Two of these pieces, one on each side, let a fork truck lift a 290 kg robot by its turntable. Measured from the centre between the pair, with y outward and x forward on the left side but backward on the right, each is held by M12 screws at (−110.5, 221.5), (−110.5, 185.5) and (110.5, 205.5) on flat seats. Two steel loops for the tine, each 80 mm long in x and 200 mm wide in y, are welded underneath at (−139.5, 417) and (120.5, 417). Hose clamps and earth screws stand on the turntable between x = −10 and 78, out to y = 276. On the right side a strip steps up there and carries one more hose clamp over the plate, at y = 304.5; its screws end 22 mm above the seats. Allow for twice the static load when the truck bumps. 1,600 a year.

Each tine carries half the robot, 1.42 kN, or 2.85 kN in a bump, and lifts the plate about 200 mm outside its screws. Bending at the screws decides the thickness.

The plate stands on two feet, with a gap between them from x = −56.5 to 80.5 that clears the clamps and screws on the turntable. The screws of the outer clamp stay 7 mm above the plate. The narrower foot has one screw and a net width of about 45 mm. With half the bump load it sees 1,420 × 211 / (45 × 15² / 6) = 178 MPa at 15 mm thickness. At 10 mm it would be 400 MPa, beyond the 355 MPa of S355.

The profile is flat, so it is laser-cut with three 13.5 mm holes and needs no machining. It runs out to y = 526, 9 mm past the loops, and stands about 20 mm past them in x, which leaves a ledge for the welds. The same plate turned half round serves the other side. It is powder-coated after welding.

The model, in CadQuery:

```python
"""Fork plate."""

import cadquery as cq

CLEAR = {3: 3.4, 4: 4.5, 5: 5.5, 6: 6.6, 8: 9, 10: 11, 12: 13.5, 20: 22}

# corners (x, y); a third number rounds that corner
FORK_EDGE = [(-200.5, 526), (-200.5, 295, 8), (-130.5, 166.5, 4), (-90.5, 166.5, 4), (-56.5, 285.5, 3), (80.5, 285.5, 3), (80.5, 194, 4), (87.5, 185.5, 4), (130.5, 185.5, 4), (180.5, 299, 8), (180.5, 526)]
FORK_BOLTS = [(-110.5, 221.5), (-110.5, 185.5), (110.5, 205.5)]
FORK_PLATE = 15

plate = cq.Workplane("XY").polyline([corner[:2] for corner in FORK_EDGE]).close().extrude(FORK_PLATE)

for radius in (3, 4, 8):
    corners = [corner[:2] for corner in FORK_EDGE if corner[2:] == (radius,)]
    plate = (
        plate.edges("|Z")
        .filter(lambda e: (round(e.Center().x, 1), round(e.Center().y, 1)) in corners)
        .fillet(radius)
    )

plate = (
    plate.faces(">Z")
    .workplane(origin=(0, 0, FORK_PLATE))
    .pushPoints(FORK_BOLTS)
    .hole(CLEAR[12])
)

result = plate
```
